Design the body of a caster wheel for an indoor transport robot, 4,800 a year. A soft tread, 125 mm in outer diameter and 32 mm wide, is moulded onto its rim at 106 mm. Two 608 bearings (8 x 22 x 7 mm) carry it, with their outer faces 32 mm apart and centred on the wheel. Cover discs on both sides leave 13.8 mm from the wheel's middle plane, from a radius of 30 mm outward. The wheel turns at up to 310 rpm and takes 1.9 kN toward its axle when it strikes a sill. It runs on dry floors, and no load may reach the bearings' seals.

A moulded wheel suits this number, and glass-filled nylon is stiff enough: 1.9 kN over two seats of 22 x 7 mm presses with 6 MPa.

Thick nylon shrinks unevenly, so the body is a 3.6 mm web between a rim and a hub whose walls are about 3 to 5 mm. Eight ribs of 2.8 mm on each side carry the load from rim to hub. The rim is 26 mm wide, which keeps it inside the cover discs, while the hub is 32 mm wide to hold both bearings fully.

Moulded bores would not be round or in line enough for bearings. The seats are moulded with stock and bored afterwards to 21.92 mm, a tight fit in nylon, with shoulders 18 mm apart that touch only the outer rings. The rim tapers by 0.25 mm to each edge, so it leaves a mould that parts at its middle. The gate is on the rim, where the tread covers its mark.

The part in FreeCAD (millimetres):

```python
"""Caster core."""

import math

import FreeCAD as App
import Part
from FreeCAD import Vector

CASTER_W = 32
CASTER_CORE_D = 106
CASTER_CORE_W = 26
CASTER_HUB_D = 29
CASTER_BEARING = (8, 22, 7)
CASTER_SEAT = CASTER_BEARING[1] - 0.08


def turned(profile):
    """A (radius, z) profile revolved about z."""
    points = [Vector(r, 0, z) for r, z in profile]
    face = Part.Face(Part.makePolygon(points + points[:1]))
    return face.revolve(Vector(0, 0, 0), Vector(0, 0, 1), 360)


BEARING_SPAN = CASTER_W / 2 - CASTER_BEARING[2]  # from the wheel's middle to each bearing


def caster_seat(stock=0):
    """A wheel bearing's seat, from its lead-in to its shoulder; it is bored after moulding."""
    seat, shoulder = CASTER_SEAT / 2 - stock, BEARING_SPAN + stock
    return [(seat + 0.4, CASTER_W / 2), (seat, CASTER_W / 2 - 0.5), (seat, shoulder), (CASTER_SEAT / 2 - 1.1, shoulder)]


stock = 0

rim, hub, half, web = CASTER_CORE_D / 2, CASTER_HUB_D / 2, CASTER_CORE_W / 2, 1.8
part = turned([(CASTER_SEAT / 2 - 1.3, 0), (rim, 0), (rim - 0.25, half), (rim - 3, half), (rim - 3.4, web), (hub, web), (hub - 0.3, CASTER_W / 2), *caster_seat(stock)])

# the web's corners with the rim and the hub
corners = [e for e in part.Edges if isinstance(e.Curve, Part.Circle) and all(abs(v.Z - web) < 1e-4 for v in e.Vertexes)]
part = part.makeFillet(1, corners)

# ribs, with 1 degree of draft; the wedge narrows along y and is then stood up
length, width, height = rim - hub, 2.8, half - web
middle = (rim + hub - 3) / 2
inset = height * math.tan(math.radians(1))
x0, x1 = middle - length / 2, middle + length / 2
rib = Part.makeWedge(
    x0, web - 1, -width / 2, -width / 2 + inset, x0 + inset,
    x1, web - 1 + height, width / 2, width / 2 - inset, x1 - inset,
)
rib.rotate(Vector(0, 0, 0), Vector(1, 0, 0), 90)
ribs = []
for i in range(8):
    r = rib.copy()
    r.rotate(Vector(0, 0, 0), Vector(0, 0, 1), i * 45)
    ribs.append(r)
part = part.multiFuse(ribs).removeSplitter()

result = part.fuse(part.mirror(Vector(0, 0, 0), Vector(0, 0, 1))).removeSplitter()
Part.show(result)
```
